- Carries a patient's left foot in a walking exoskeleton. The leg holds it from the outer side only.
- Datum: foot centreline, and the ankle axis for distances forward.
- The leg's foot block stands on the plate's top, 59 to 94 mm outside the centreline and 24 each way from the ankle. It has M6 threads 80 out, 17 ahead and behind.
- A heel cup, 106 wide, is screwed on top with M3 at -47 on the centreline, and at 0 and 98, 44 to each side.
- A 4 mm rubber sole is bonded underneath, with openings below the M6 screws.
- 500 N may press on the centreline while the foot hangs free.
- The toe must roll over the floor at push-off.
- Room: 270 long, 120 wide apart from the arm to the block.
- 60 a year.

Held from one side, the plate is a cantilever. 500 N on the centreline makes 40 N m at the M6 screws, 80 mm out. There the side tab is 73 mm wide less the two countersinks. At 6 mm thick it bears about 125 MPa, which calls for 7075 rather than a soft sheet.

The tab is part of the plate, so no joint lies in the load path. It widens from 60 mm at its outer edge to about 95 where it runs into the tread.

The outline and holes are laser-cut flat. Then the front is rolled up 16° on a 100 mm radius, which lifts the toe about 18 mm for push-off; 7075 would crack in a tight bend. The tread is 110 mm wide and about 252 long, with corners of 51 mm radius.

The M6 heads are sunk from below, clear of the floor. Six millimetres is also enough to tap M3 for the heel cup.

The model, in CadQuery:

```python
"""Footplate left."""

import math
import cadquery as cq

FOOT_IN = 78
FOOT_W = 110
FOOTPLATE_T = 6
HEEL_X, BALL_X, TOE_R, TOE_SPRING, TOE_L = -3, 116, 100, 16, 52
FOOT_BLOCK = (48, 32, 16)
FOOT_BLOCK_BOLTS = [(-17, 2), (17, 2)]
CUP_SCREWS = [(HEEL_X - 44, 0), *[(x, y) for x in (0, 98) for y in (-44, 44)]]
M6, M6_CLEARANCE = 6, 6.6


def on_bend(radius, angle):
    """A point of the toe bend, so many degrees past the ball."""
    a = math.radians(angle)
    return BALL_X + radius * math.sin(a), TOE_R - radius * math.cos(a)


def tread():
    """The sole with its toe bent up. X is forward, Y up."""
    heel = HEEL_X - FOOT_W / 2
    outer = TOE_R + FOOTPLATE_T
    return (
        cq.Workplane("XY", origin=(0, 0, -FOOT_W / 2))
        .moveTo(heel, 0)
        .lineTo(BALL_X, 0)
        .threePointArc(on_bend(TOE_R, TOE_SPRING / 2), on_bend(TOE_R, TOE_SPRING))
        .polarLine(TOE_L, TOE_SPRING)
        .polarLine(FOOTPLATE_T, TOE_SPRING - 90)
        .polarLine(TOE_L, TOE_SPRING + 180)
        .threePointArc(on_bend(outer, TOE_SPRING / 2), (BALL_X, -FOOTPLATE_T))
        .lineTo(heel, -FOOTPLATE_T)
        .close()
        .extrude(FOOT_W)
        .edges()
        .filter(lambda e: abs(e.Length() - FOOTPLATE_T) < 0.01)
        .fillet(TOE_L - 1)
    )


def side_tab():
    """The wing that lies under the foot block."""
    edge = FOOT_IN + FOOT_BLOCK[2]
    return (
        cq.Workplane("XZ")
        .polyline([(-30, -edge), (30, -edge), (76, -30), (-42, -30)])
        .close()
        .extrude(FOOTPLATE_T)
        .edges("|Y and <Z")
        .fillet(6)
    )


TAB_SCREWS = [(x, -FOOT_IN - z) for x, z in FOOT_BLOCK_BOLTS]

result = (
    tread()
    .union(side_tab())
    .copyWorkplane(cq.Workplane("XZ", origin=(0, -FOOTPLATE_T, 0)))
    # For ISO 10642 heads.
    .pushPoints(TAB_SCREWS)
    .cskHole(M6_CLEARANCE, 2 * 1.12 * M6, 90)
    .pushPoints(CUP_SCREWS)
    .hole(3)
)
```
